- Guides shielding gas round the wire of a 350 A MIG torch.
- Datum: the end face of the torch neck, distances forward.
- Screws onto a ceramic insulator with an M20×1 male thread from 2 to 12, behind which is a collar 24 mm across.
- Inside it: a 12 mm gas diffuser to 26, with its ports at 15, then a contact tip 8 mm across that narrows to 5 mm and ends at 47.
- The live parts must not touch it.
- Gas flow: about 15 l/min.
- It has to get into fillet corners, beside the arc, in spatter. The welder changes it by hand.
- 4,000 a year with new robots; spares come on top.

Sitting beside a 350 A arc, the nozzle has to carry heat away from its mouth, so it is copper. It is round throughout and is turned from bar with its thread, then nickel plated.

The thread runs to 14, just short of the gas ports, so they blow into the open 19 mm bore. Outside it matches the 24 mm collar, which leaves 2 mm of wall over the thread.

From 32 to 48 it tapers to 19 mm outside and 15 mm inside, to reach into a fillet. The mouth ends 1 mm beyond the contact tip, with a gap of 5 mm round the tip's end. Its open area is π/4 × (15² − 5²) = 157 mm², so 15 l/min leaves at about 1.6 m/s.

CAD program (CadQuery, mm):

```python
"""Gas nozzle."""

import math

import cadquery as cq

EDGE = 0.5

NOZZLE_THREAD = 20
INSULATOR_COLLAR = 2
INSULATOR_LENGTH = 12
NOZZLE_THREAD_END = INSULATOR_LENGTH + 2

# the chamfer at the tip runs EDGE down the outer taper
TAPER = math.hypot(12 - 9.5, 48 - 32)
TIP_CHAMFER = (9.5 + EDGE * (12 - 9.5) / TAPER, 48 - EDGE * (48 - 32) / TAPER)

# half section as (radius, height), anticlockwise
NOZZLE = [
    (NOZZLE_THREAD / 2, INSULATOR_COLLAR),
    (12 - EDGE, INSULATOR_COLLAR),
    (12, INSULATOR_COLLAR + EDGE),
    (12, 32),
    TIP_CHAMFER,
    (9.5 - EDGE, 48),
    (7.5, 48),
    (9.5, 32),
    (9.5, NOZZLE_THREAD_END),
    (NOZZLE_THREAD / 2, NOZZLE_THREAD_END),
]

result = cq.Workplane("XZ").polyline(NOZZLE).close().revolve(360, (0, 0, 0), (0, 1, 0))
```
